The window of our vacuum oven is a loose 15 mm glass pane, sprung against the chamber's gasket. Please design the piece that holds each corner; we need 1,200 a year.

It slides on a steel shoulder screw of 8 mm diameter. Measure from the seat on the door: the screw's 13 mm head begins at 40 mm. With the door shut, the pane's outer face lies at 17.4 mm. From there the pane must be free to move 2.4 mm towards the seat and, with the door open, 2.6 mm away from it, each to a firm stop.

The pane's corner is cropped square to the diagonal, 9.2 mm from the screw's axis. Two rests carry its weight, so your piece must not.

A coil spring, 12 mm outside, 9.6 mm inside and 19 mm long when free, pushes from the seat with 2.9 N/mm. It should be 13.4 mm long with the door shut.

Expect 180 °C, briefly 220 °C in a fault. Stay within 19 mm of the axis.

This piece has to slide without oil at 180 °C and touch glass without chipping it. PTFE does both and stands the 220 °C fault. Every feature is round, so it is turned from rod and fits the corner at any angle.

- **Slot:** 16 mm wide for the 15 mm pane. The 34 mm flanges lap the glass by 17 - 9.2 = 7.8 mm. The 14 mm hub stays 2.2 mm clear of its edge, so the weight remains on the rests.
- **Length:** 35 mm on a 40 mm shoulder leaves 5 mm of travel. The rear flange is 15 mm thick, which gives 17.4 - 15 = 2.4 mm of it towards the seat.
- **Spring pocket:** 13 mm wide and 11 mm deep. It guides the spring and makes it 2.4 + 11 = 13.4 mm long with the door shut, for 5.6 x 2.9 = 16 N. Pushed fully back, the spring gives 8 x 2.9 = 23 N.
- **Bore:** 8.4 mm, for a loose fit on the screw. It leaves a full ledge under the spring.

The model, in FreeCAD:

```python
"""Pane retainer. z = 0 is its end nearest the screw's head, 37.4 mm from the seat with the door shut; z points to the seat."""

import FreeCAD as App
import Part
from FreeCAD import Vector

PANE_T = 15
RETAINER_D, RETAINER_L, RETAINER_HUB, RETAINER_LIP, RETAINER_BORE = 34, 35, 14, 4, 8.4
RETAINER_SLOT, POCKET_D, POCKET_DEPTH = PANE_T + 1, 13, 11


def rod(d, z0, z1):
    return Part.makeCylinder(d / 2, z1 - z0, Vector(0, 0, z0))


p = rod(RETAINER_D, 0, RETAINER_LIP)
p = p.fuse(rod(RETAINER_HUB, 0, RETAINER_L))
p = p.fuse(rod(RETAINER_D, RETAINER_LIP + RETAINER_SLOT, RETAINER_L))
p = p.removeSplitter()
p = p.cut(rod(RETAINER_BORE, 0, RETAINER_L))
p = p.cut(rod(POCKET_D, RETAINER_L - POCKET_DEPTH, RETAINER_L))

result = p.removeSplitter()
Part.show(result)
```
